This part carries 24 A, and 300 A for one second, between two wires in a rail terminal block, and also feeds two jumper blades. Datum is its middle, at its top face. Its ends sit in housing slots 0.8 mm high that end at ±19.55 mm; the room is 4.5 mm wide, and the part is pressed in from the side and must stay put. At each end a wire up to 2.6 mm thick comes down against a plane that passes ±18.75 mm at the top and leans 15 degrees inward going down. A spring 2.7 mm wide hooks on at ±12.1 mm and presses the wire to that plane, as low as 4.4 mm down. Blades 0.8 x 1.9 mm come down at +1.65 and +7.05 mm, pressed apart by a spring 2.6 mm wide between them. A wire may be pulled up with 60 N. We need 5 million a year.

One second at 300 A settles the section. Copper at 120 A/mm² warms by about 80 K, so I want 2.5 mm² everywhere. Strip of 0.8 x 4.4 mm has 3.5 mm², but a 3.1 mm window for the spring and wire would leave only 1.0 mm² beside it. I therefore stamp the bar from copper ETP and draw each window's edge down into a collar, which brings the sides to about 2.9 mm². Low collars do the same at the jumper windows, for 2.5 mm².

The outer wall of each wire collar leans 15 degrees and reaches 4.5 mm below the top, past the lowest point where the spring presses. It thickens from 0.5 mm at the root to 0.7 mm at the free end. The windows' mouths are rounded by 0.35 mm, so the wire doesn't catch. A saw tooth at each end stands 0.2 mm beyond the slot and bites into the plastic. Two small slots pierce the plain stretches and leave 2.7 mm².

The part in FreeCAD (millimetres):

```python
"""Current bar."""

from math import radians, sin, tan
import FreeCAD as App
import Part
from FreeCAD import Vector

LENGTH = 48.5
END = LENGTH / 2
CORNER = 0.15
RAIL_X = END - 19.9
JUMPER_T = 0.3
SPRING_R = 1.2
JUMPER_LEG = 3.7
FLARE = 18
SHAFT_PITCH = 5.4
BLADE_T = 0.8
BLADE_W = 1.9
KNEE_X, SOCKET_X = SPRING_R + JUMPER_T + JUMPER_LEG * sin(radians(FLARE)), (SHAFT_PITCH + BLADE_T) / 2
BAR_L, BAR_W, BAR_T, BAR_TOP = 38.8, 4.4, 0.8, 25.6
CONTACT_X = 18.75  # where the plane that the wire is pressed to meets the bar's top
WIRE_LEAN, COLLAR_H, MOUTH_R = 15, 3.7, 0.35
COLLAR_T, CONTACT_T = 0.65, 0.5  # the collars thin as they are drawn, and the leaning contact wall is coined smooth
CONTACT_TAPER = 2.5  # the contact wall thickens toward its free end
RIM = [(11, 23), (12.4, 23, 1), (13.4, 23.35, 3), (15.6, 22.95, 3), (16.8, 23.3, 1.5), (17.55, 22.85, 0.25), (17.2, 20.5), (11, 20.5)]
COLLARS = [c for s in (-1, 1) for c in (  # wire; jumper spring, resting on the shoulders beside the blade
    (s * 12.1, s * CONTACT_X, BAR_W - 2 * COLLAR_T, COLLAR_H, WIRE_LEAN, 0.2, COLLAR_T),
    (RAIL_X + s * 1.65, RAIL_X + s * KNEE_X, BAR_W - 2 * BAR_T, BAR_T, 0, 0.1, BAR_T),
    (RAIL_X + s * 1.9, RAIL_X + s * SOCKET_X, BLADE_W + 0.2, BAR_T, 0, 0.1, COLLAR_T))]
BAR_SLOTS, BAR_SLOT = (-3.3, 9.9), (2.2, 1.0, 0.4)
END_PLAY, BITE, TOOTH_L = 0.15, 0.2, 1.2  # a saw tooth at each end of the bar bites into the housing
SLOT_END = BAR_L / 2 + END_PLAY


def flipped(points, about=0):
    return [(2 * about - x, *rest) for x, *rest in reversed(points)]


def polygon(points):
    return Part.Face(Part.makePolygon(points + points[:1]))


def outline(points, y=0):
    """A face across y, each corner rounded by its own radius."""
    corners = [Vector(p[0], y, p[1]) for p in points]
    arcs = []
    for i, corner in enumerate(corners):
        radius = (*points[i], CORNER)[2]
        back = (corners[i - 1] - corner).normalize()
        ahead = (corners[(i + 1) % len(corners)] - corner).normalize()
        half = back.getAngle(ahead) / 2
        reach = radius / tan(half)
        middle = (back + ahead).normalize() * (radius / sin(half) - radius)
        arcs.append((corner + back * reach, corner + middle, corner + ahead * reach))
    edges = []
    for i, arc in enumerate(arcs):
        edges.append(Part.LineSegment(arcs[i - 1][2], arc[0]).toShape())
        edges.append(Part.Arc(*arc).toShape())
    return Part.Face(Part.Wire(edges))


def rising_edges(solid):
    return [e for e in solid.Edges if abs(e.Vertexes[0].Z - e.Vertexes[-1].Z) > 1e-4]


def trough(inner, outer, width, height, lean, radius, wall):
    """A collar's outside, or with no wall its inside, from the bar's top downward."""
    side, depth = (1 if outer > inner else -1), BAR_T + height
    x0, x1 = inner - side * wall, outer + side * (min(wall, CONTACT_T) if lean else wall)
    if lean and wall:
        lean -= CONTACT_TAPER
    y = width / 2 + wall
    profile = polygon([
        Vector(x0, -y, 0),
        Vector(x0, -y, -depth),
        Vector(x1 - side * depth * tan(radians(lean)), -y, -depth),
        Vector(x1, -y, 0)])
    solid = profile.extrude(Vector(0, 2 * y, 0))
    return solid.makeFillet(radius + wall, rising_edges(solid))


def window(collar):
    """A collar's inside with its rounded mouth, hanging from a pad that lies on the bar."""
    pad = Part.makeBox(BAR_L, BAR_W, 1, Vector(-BAR_L / 2, -BAR_W / 2, 0))
    room = pad.fuse(trough(*collar[:-1], 0)).removeSplitter()
    mouth = []
    for edge in room.Edges:
        c = edge.CenterOfMass
        if abs(c.z) < 1e-4 and abs(c.x) < BAR_L / 2 - 0.01 and abs(c.y) < BAR_W / 2 - 0.01:
            mouth.append(edge)
    return room.makeFillet(MOUTH_R, mouth)


x, y, tip = BAR_L / 2, BAR_W / 2, SLOT_END + BITE
bar = polygon([
    Vector(-x, -y, 0), Vector(x, -y, 0),
    Vector(x, 0, 0), Vector(tip, 0, 0), Vector(x, TOOTH_L, 0),
    Vector(x, y, 0), Vector(-x, y, 0),
    Vector(-x, TOOTH_L, 0), Vector(-tip, 0, 0), Vector(-x, 0, 0),
]).extrude(Vector(0, 0, -BAR_T))
bar = bar.multiFuse([trough(*c) for c in COLLARS]).removeSplitter()
for rim in RIM, flipped(RIM):
    cutter = outline(rim, -BAR_W).extrude(Vector(0, 2 * BAR_W, 0))
    bar = bar.cut(cutter.translated(Vector(0, 0, -BAR_TOP)))
for collar in COLLARS:
    bar = bar.cut(window(collar)).removeSplitter()
slot_l, slot_w, slot_r = BAR_SLOT
for x in BAR_SLOTS:
    slot = Part.makeBox(slot_l, slot_w, BAR_T, Vector(x - slot_l / 2, -slot_w / 2, -BAR_T))
    bar = bar.cut(slot.makeFillet(slot_r, rising_edges(slot)))

result = bar.removeSplitter()
Part.show(result)
```
